- The exchangeable link that sets thigh or shank length in an exoskeleton. Further sizes follow in 10 mm steps.
- It joins two tongues that point toward each other, each 24 mm wide, with their flat faces in one plane. Their shoulders are 92 mm apart in the shortest size, with a 4 mm radius at each root.
- From each shoulder: M4 threads at 15 and 33 mm, 5.75 mm to either side of the centre line; 5 mm dowels on the centre line at 9.5 and 38.5 mm, standing 12 mm out of the face.
- Bending: 102 N m in the plane of the faces; 0 to 95 N m across it in every stance, and up to 210 N m at the ankle drive's peak.
- A fitter changes it with a hand key, with the dowels left in place.
- Eight a year of the shortest size.

Exchange by hand asks for a piece that lifts straight off, so it laps over both tongues and slides on their dowels; its own dowel holes are 5.03 mm.

It is a 7075 block, 91.6 mm long, 24 wide and 22 thick, milled and tumbled. That leaves 0.2 mm to each shoulder, so the dowels locate it and not the ends. The inner edges are bevelled 4 mm to clear the root radii.

In-plane torque goes through the dowels: 102/0.029 = 3.5 kN each. Bending across the faces is worst at the inner row of screws, where counterbores narrow the section; 95 N m gives about 100 MPa there before notch effects, and 210 N m about 225, so fatigue is to be tested.

Eight M4 heads sink 4.4 mm. All holes are made in one set-up, which keeps the two dowel pairs in line. A longer size changes only the distance between them.

CAD program (build123d, mm):

```python
"""Length piece."""

from functools import cache
from build123d import *

PLATE_Z = 3.5
PLATE_T = 2.5
HOUSING_Z = PLATE_Z + PLATE_T
BAR_W = 24
LAP_FROM = 56
LAP_T = 22
LAP_ROOT = 4
LAP_GAP = 0.2
LAP_BEVEL = 6
LAP_SUNK = 4.4
LAP_HOLES = [(x, y) for x in (-5.75, 5.75) for y in (71, 89)]
LAP_DOWELS = (65.5, 94.5)
LAP_DOWEL_D = 5
LAP_Z = HOUSING_Z + LAP_T
LAP_TOP = HOUSING_Z + 2 * LAP_T
LENGTH_SPAN = 204  # from a unit's axis to its image in the length piece: the shortest size, each further one is 10 longer
DOWEL_OVER = 0.01
CLEARANCE = {2: 2.4, 2.5: 2.9, 3: 3.4, 4: 4.5, 5: 5.5, 6: 6.6, 8: 9}
REAR = (-1, 0, 0)
OUT = (0, 0, 1)


def slipped(d):
    return round(d + DOWEL_OVER + 0.02, 2)


def at(x, y, z, facing=OUT):
    """A place on a face; holes go in and screws point against `facing`."""
    return Plane((x, y, z), z_dir=facing).location


def outline(points, mode=Mode.ADD):
    """A polygon in the open sketch, whichever way its corners are listed."""
    turn = sum(a[0] * b[1] - a[1] * b[0] for a, b in zip(points, [*points[1:], points[0]]))
    return Polygon(*(points if turn > 0 else points[::-1]), align=None, mode=mode)


def broken(profile):
    """A lathe profile of (r, z); a third number chamfers that corner."""
    points = []
    for k, corner in enumerate(profile):
        here = Vector(*corner[:2])
        beside = [Vector(*profile[i % len(profile)][:2]) for i in (k - 1, k + 1)]
        points += [here + (other - here).normalized() * corner[2] for other in beside] if len(corner) > 2 else [here]
    return [(p.X, p.Y) for p in points]


def turned(profile, mode=Mode.ADD):
    """Revolves a lathe profile about z in the open part."""
    with BuildSketch(Plane.XZ) as section:
        outline(broken(profile))
    return revolve(section.sketch, Axis.Z, mode=mode)


@cache
def lathe_part(*profile):
    with BuildPart() as piece:
        turned(profile)
    return piece.part


def holes(places, d, depth):
    with Locations(*places):
        add(lathe_part((0, 0), (d / 2, 0), (d / 2, -depth), (0, -depth)), mode=Mode.SUBTRACT)


def counterbored(places, d, depth, head, sunk):
    holes(places, head, sunk)
    holes(places, CLEARANCE[d], depth)


LAP_PINS = [(0, y) for y in LAP_DOWELS]
SIDE_VIEW = Plane((0, 0, 0), x_dir=OUT, z_dir=REAR)  # sketches of (z, y)


def lap_places(points, z, start=0, way=1, x=0):
    """The screws or dowels of a lap, counted along y from a unit's axis; way is 1 upward, -1 downward."""
    return [at(x + across, start + way * along, z) for across, along in points]


def strap_holes(z, start, way):
    """Counterbores and sliding dowel holes in the outer half of a lap, whose back lies at z."""
    counterbored(lap_places(LAP_HOLES, z, start, way), 4, LAP_T, 7.5, LAP_SUNK)
    holes(lap_places(LAP_PINS, z, start, way), slipped(LAP_DOWEL_D), LAP_T)


LAP_NOSE = [(LAP_TOP, LAP_FROM + LAP_GAP + LAP_BEVEL), (LAP_TOP - LAP_BEVEL, LAP_FROM + LAP_GAP), (LAP_Z + LAP_ROOT, LAP_FROM + LAP_GAP), (LAP_Z, LAP_FROM + LAP_GAP + LAP_ROOT)]


@cache
def make_length_piece():
    """Laps over the tongues of a housing and a bar. It is changed for a longer one to fit the wearer; on the shank, push rod and crank cover are changed with it.
    A unit is a joint's drive: y = 0 is its axis, 56 mm before the first shoulder, and the tongues' faces lie at z = 28."""
    with BuildPart() as piece:
        with BuildSketch(SIDE_VIEW):
            outline([*LAP_NOSE, *[(z, LENGTH_SPAN - y) for z, y in LAP_NOSE[::-1]]])
        extrude(amount=BAR_W / 2, both=True)
        strap_holes(LAP_TOP, 0, 1)
        strap_holes(LAP_TOP, LENGTH_SPAN, -1)
    return piece.part


result = make_length_piece()
```
